At very low pressure a cold cathode discharge can take a long time to start. We want a small part on the anode that starts it sooner by concentrating the electric field.

The anode is a 2 mm rod at up to 3.3 kV, tapered to 0.8 mm over the last 1.2 mm of its free end. The part goes on from that end with a setting tool, 21.5 mm up the rod, and must then stay put by itself. There it stands inside an earthed throat, 7 mm in diameter and 4 mm long, on the same axis. Rod and part are later pushed through this throat together, so it must pass.

Conditions are ultra-high vacuum, weak plasma and bakes at 250 °C. It is thrown away at each cleaning, so it should cost little. Besides spares, the line takes 500 a year.

Sharp edges close to earth do the work, so the part is a star cut from 0.1 mm strip. Its six points lie on a 5.6 mm circle, 0.7 mm from the throat's wall. That is close enough to concentrate the field and still lets the star pass through the 7 mm throat. The points are left as the laser cuts them, because rounding would weaken the effect.

It holds itself like a push-on washer. The eye is 1.8 mm, smaller than the 2 mm rod, and three slits 0.3 mm wide run outwards from it to a 3.8 mm circle. The three tongues between them bend into a cone as the star is pushed up, and then bite if it tries to slide back. This needs spring temper, hence 301. No screw or weld is added in the vacuum.

A flat laser-cut blank needs no die, which suits a cheap throw-away part at this volume.

The model, in CadQuery:

```python
"""Ignition aid. A star whose points start the discharge; its three tongues, drawn flat, cone on the anode like a push-on washer."""

import math
import cadquery as cq

AID_D = 5.6
AID_ROOT_D = 4
AID_POINTS = 6
AID_T = 0.1
AID_EYE, AID_SLIT_W, AID_SLIT_D = 1.8, 0.3, 3.8


def polar(radius, angle):
    return radius * math.cos(math.radians(angle)), radius * math.sin(math.radians(angle))


step = 360 / AID_POINTS
points = [polar(AID_D / 2, i * step) for i in range(AID_POINTS)]
roots = [polar(AID_ROOT_D / 2, (i + 0.5) * step) for i in range(AID_POINTS)]

aid = (
    cq.Workplane("XY")
    .polyline([place for pair in zip(points, roots) for place in pair])
    .close()
    .circle(AID_EYE / 2)
    .extrude(AID_T)
)

slit = (
    cq.Workplane("XY")
    .center(AID_SLIT_D / 4, 0)
    .slot2D(AID_SLIT_D / 2, AID_SLIT_W)
    .extrude(AID_T)
)
for i in range(AID_POINTS // 2):
    aid = aid.cut(slit.rotate((0, 0, 0), (0, 0, 1), i * 2 * step))

result = aid
```
